- Foot of a small desk robot arm. It carries the arm and a computer, and stands free on a desk within a 170 mm square.
- Datum: the arm's vertical base axis; x points to the rear.
- Arm's cradle: a 2 mm flange, held by three 4 mm snap rivets at (9.2, 22.2), (−9.2, 22.2) and (0, −24). They grip 4 mm in all; their barbs are 4.8 mm wide and reach 0.7 mm further.
- Computer: three M2.5 countersunk screws from below, heads 5.6 mm, at (41, 18.5), (90, 18.5) and (90, −39.5).
- Nothing may stand proud underneath.
- Arm: 0.112 kg, its centre up to 112 mm ahead of the axis. The rest of the load: 0.095 kg, 37 mm behind the axis.
- Payload: 0.02 kg at the mouth of the arm's lampshade, up to 250 mm ahead of the axis. The arm's controller keeps out poses that would tip the foot.
- Users must be able to screw it to a bench.
- Dry classroom; 400 a year.

The size follows from tipping. I put the centre 38 mm behind the arm's axis and make the disc 150 mm across, so the front rim lies 37 mm ahead of the axis. The arm then pulls 0.112 x 75 = 8.4 kg mm over the rim. Against it stand the load, 0.095 x 74, and about 33 g of disc at 75 mm: 9.5 kg mm. At 130 mm across, the rim is only 27 mm ahead and the arm wins, 9.5 to about 7.7.

That is the arm without its payload. At full stretch the payload adds 0.02 x 213 = 4.3, and 12.7 against 9.5 tips the 150 mm disc too. Unless the disc is screwed down, the controller must therefore keep the common centre of arm and payload within 100 mm of the axis: 0.132 x 63 = 8.3 kg mm.

Plywood of 3 mm is laser-cut, which needs no tooling. It is then turned over and milled. Each rivet gets a 6 mm recess, 1 mm deep, which leaves the 2 mm land that the rivet needs beside the 2 mm flange and hides the 0.7 mm barbs. The computer's 2.7 mm holes are countersunk to 5.6 mm.

Three 5 mm holes on a 66 mm radius take the bench screws.

The part in CadQuery (millimetres):

```python
"""Disc. The origin is the centre of its underside, 38 mm behind the arm's base axis; x points to the rear, z up."""

import math
import cadquery as cq

WALL = 2
RIVET_D = 4
RIVET_GRIP = 2 * WALL
SEAT_D = RIVET_D  # the rivet's own size, so that a riveted joint has no play
DISC_D, DISC_T, DISC_X = 150, 3, 38
RIM_HOLE_D, RIM_HOLE_R, RIM_HOLE_ANGLES = 5, 66, (0, 124, -124)
DISC_RECESS_D, DISC_LAND = 6, RIVET_GRIP - WALL  # room for the barbs; the land is measured from the top face, whatever the sheet's thickness
FLANGE_HOLE_R = 24
FLANGE_HOLES = 16
FLANGE_RIVETED = (3, 5, 12)  # the holes that take a rivet, counted from the back
PI_X, PI_Y = 37.5, 22
PI_HOLE_D = 2.7
PI_HOLES = [(x, y) for x in (3.5, 61.5) for y in (3.5, 52.5)]
STANDOFFS_AT, NUT_AT = PI_HOLES[:2], PI_HOLES[3]  # the hole by the network socket stays empty
PI_SCREWS = [*STANDOFFS_AT, NUT_AT]
PI_SCREW_HEAD_D = 5.6
FLANGE_RIVETS = [(FLANGE_HOLE_R * math.cos(math.tau * k / FLANGE_HOLES), FLANGE_HOLE_R * math.sin(math.tau * k / FLANGE_HOLES)) for k in FLANGE_RIVETED]
RIM_HOLES = [(RIM_HOLE_R * math.cos(math.radians(a)), RIM_HOLE_R * math.sin(math.radians(a))) for a in RIM_HOLE_ANGLES]
DISC_RIVETS = [(x - DISC_X, y) for x, y in FLANGE_RIVETS]
DISC_SCREWS = [(PI_X + y - DISC_X, PI_Y - x) for x, y in PI_SCREWS]

# seen from below, so y is reversed
underside = cq.Workplane(cq.Plane(origin=(0, 0, 0), xDir=(1, 0, 0), normal=(0, 0, -1)))

disc = (
    cq.Workplane("XY")
    .circle(DISC_D / 2)
    .pushPoints(RIM_HOLES)
    .circle(RIM_HOLE_D / 2)
    .extrude(DISC_T)
    .copyWorkplane(underside)
    .pushPoints([(x, -y) for x, y in DISC_RIVETS])
    .cboreHole(SEAT_D, DISC_RECESS_D, DISC_T - DISC_LAND)
    .copyWorkplane(underside)
    .pushPoints([(x, -y) for x, y in DISC_SCREWS])
    .cskHole(PI_HOLE_D, PI_SCREW_HEAD_D, 90)
)

result = disc
```
